- The last link of a riveter's scissor lattice; it takes the push from the handle. Four are used, in two crossing pairs.
- Datum: the lattice joint, a bolt with a 4.95 mm shank.
- Handle bolt: 7.5 mm across, 70.3 mm from the datum.
- End pin, where the pairs cross: 5 mm across, 85.3 mm from the datum. All three lie on one line.
- Next link in the same layer, tool folded: its edge is 6.1 mm from the line at the datum and 8.8 mm at the handle bolt.
- Room in the tightest layer: 3.05 mm thick.
- Load: 300 N on the handle, 150 N to each pair of links.
- Oiled joints, outdoor use.
- 40,000 a year.

The load is light. The handle bends each pair by at most 150 x 70.3 x 15 / 85.3 = 1,850 Nmm, under 1 Nm per link. Room and punching decide the shape.

A strip 12 mm wide just fits beside its folded neighbour. But a 7.7 mm hole for the handle bolt would leave 2.15 mm on each side, less than the sheet's thickness, and punching would bulge it. So the strip swells there into a round lug 17 mm across, which leaves 4.65 mm. The neighbour leans away at that place, and the lug still clears it by 0.3 mm. Blends of 6 mm radius join lug and strip.

The link is blanked from 3 mm C45, hardened to 45 HRC against wear in the holes, tumbled and blackened. Every hole has at least 0.2 mm of play, so that the joints turn freely.

The part in OpenSCAD (millimetres):

```openscad
// Short link.

$fn = 96;

M5 = 5;
HOLE_PLAY = 0.2;
SHOULDER_D = 7.5;  // the handle's nuts seat on this shoulder of their bolts, and so can't squeeze the fork
LINK_W = 12;
LINK_END = 6.3;
LINK_CROWN = 1.7;
LINK_CORNER = 1.3;
SHORT_L = 85.3;  // a little over half the 170 of the lattice's other links, so that the folded handle stays off the last nut
HANDLE_ARM = 15;
LUG_D = 17;
LUG_BLEND = 6;
LINK_T = 3;
PIN_D = 5;

eps = 0.01;

// The outline of a plain link, from x = 0 to length between its end holes.
module strip(length) {
    crown_r = (pow(LINK_W / 2, 2) + pow(LINK_CROWN, 2)) / (2 * LINK_CROWN);
    offset(r = LINK_CORNER) offset(delta = -LINK_CORNER)
        intersection() {
            hull()
                for (x = [crown_r - LINK_END, length + LINK_END - crown_r])
                    translate([x, 0]) circle(r = crown_r, $fn = 192);
            translate([length / 2, 0])
                square([length + 2 * LINK_END + 2, LINK_W], center = true);
        }
}

lug = SHORT_L - HANDLE_ARM;

difference() {
    linear_extrude(LINK_T)
        offset(r = -LUG_BLEND) offset(delta = LUG_BLEND)
            union() {
                strip(SHORT_L);
                translate([lug, 0]) circle(d = LUG_D);
            }
    for (hole = [[0, M5], [lug, SHOULDER_D], [SHORT_L, PIN_D]])
        translate([hole[0], 0, -eps])
            cylinder(d = hole[1] + HOLE_PLAY, h = LINK_T + 2 * eps);
}
```
